The chest of a work harness has a pocket for an identity card, 86 × 54 mm. This piece covers the card so that it can be read without taking it out.

- A cloth frame lies over its edge and is sewn to the harness. The frame is 114 × 84 mm outside and has an opening of 92 × 62 mm, with the same centre.
- The edge must stay hidden under the frame, and must be held on all sides.
- It bends a little with the cloth, is wiped clean of dust, and carries no load.
- Corners must not cut into the cloth.
- 30 a year.

What counts is that the card can be read and the edge stays caught under the frame. Clear PET film does this: it is tough, can be wiped, and at 0.5 mm still bends with the cloth while lying flat over the card.

The film is 108 × 78 mm. That puts 8 mm under the frame on every side of the opening, enough for a seam, and leaves the film 3 mm inside the frame's outer edge, where it can't be seen or catch. The corners are rounded to 6 mm so that they don't dig into the fabric. It has no holes, since the needle makes its own. The blank is laser-cut from film, which needs no tool for so few pieces.

The part in build123d (millimetres):

```python
"""Pocket window."""

import math
from build123d import *

Z = Vector(0, 0, 1)
PITCH = {3: 0.5, 4: 0.7, 5: 0.8, 6: 1, 7: 0.75, 8: 1.25}


def corner(a, b, c):
    """The rounding of corner b = (x, y, radius): its start, middle and end, and the angle that it turns."""
    p, r = Vector(*b[:2]), b[2] if len(b) > 2 else 0
    u, v = (p - Vector(*a[:2])).normalized(), (Vector(*c[:2]) - p).normalized()
    turn = math.atan2(u.cross(v).Z, u.dot(v))
    back = r * abs(math.tan(turn / 2))
    middle = p + (v - u).normalized() * (r / math.cos(turn / 2) - r) if r else p
    return p - u * back, middle, p + v * back, math.degrees(turn)


def joined(bends, plane):
    edges = []
    for (start, middle, end, *_), following in zip(bends, bends[1:] + bends[:1]):
        if (end - start).length > 1e-6:
            edges.append(Edge.make_three_point_arc(start, middle, end))
        if (following[0] - end).length > 1e-6:
            edges.append(Edge.make_line(end, following[0]))
    face = Face(Wire(edges))
    return plane * (face if face.normal_at().Z > 0 else -face)


def outline(points, plane=Plane.XY):
    """A face through corners (x, y) or (x, y, radius)."""
    return joined([corner(points[k - 1], p, points[(k + 1) % len(points)]) for k, p in enumerate(points)], plane)


def oblong(x0, y0, x1, y1, r=0):
    return [(x0, y0, r), (x1, y0, r), (x1, y1, r), (x0, y1, r)]


def half_section(profile):
    """The face to revolve about z, from points (radius, z)."""
    return outline(profile, Plane.XZ)


def hole_shapes(holes):
    """What the holes take away. A blind thread is drilled three pitches deeper."""
    shapes = []
    for h in holes:
        r, start = h.d / 2, -0.5
        profile = [(0, start), (r + h.mouth, start)] + ([(r + h.mouth, 0), (r, h.mouth)] if h.mouth else []) + [(r, h.depth)]
        if h.blind and h.kind == "tap":
            core = (h.d - PITCH[h.d]) / 2
            profile += [(core, h.depth), (core, h.depth + 3 * PITCH[h.d])]
        profile.append((0, profile[-1][1] + 0.6 * profile[-1][0] * h.blind))
        shapes.append(Plane(h.at, z_dir=h.along) * Solid.revolve(half_section(profile), 360, Axis.Z))
    return shapes


def blank(points, holes=(), windows=()):
    """A flat blank with round holes (x, y, d) and windows."""
    with BuildSketch() as flat:
        add(outline(points))
        for x, y, d in holes:
            with Locations((x, y)):
                Circle(d / 2, mode=Mode.SUBTRACT)
        for window in windows:
            add(outline(window), mode=Mode.SUBTRACT)
    return flat.face()


def plate(flat, thickness, holes=()):
    with BuildPart() as piece:
        extrude(flat, thickness, dir=Z)
        if holes:
            add(hole_shapes(holes), mode=Mode.SUBTRACT)
    return piece.part


def window_flat():
    return blank(oblong(-54, -39, 54, 39, 6)), 0.5


result = plate(*window_flat())
```
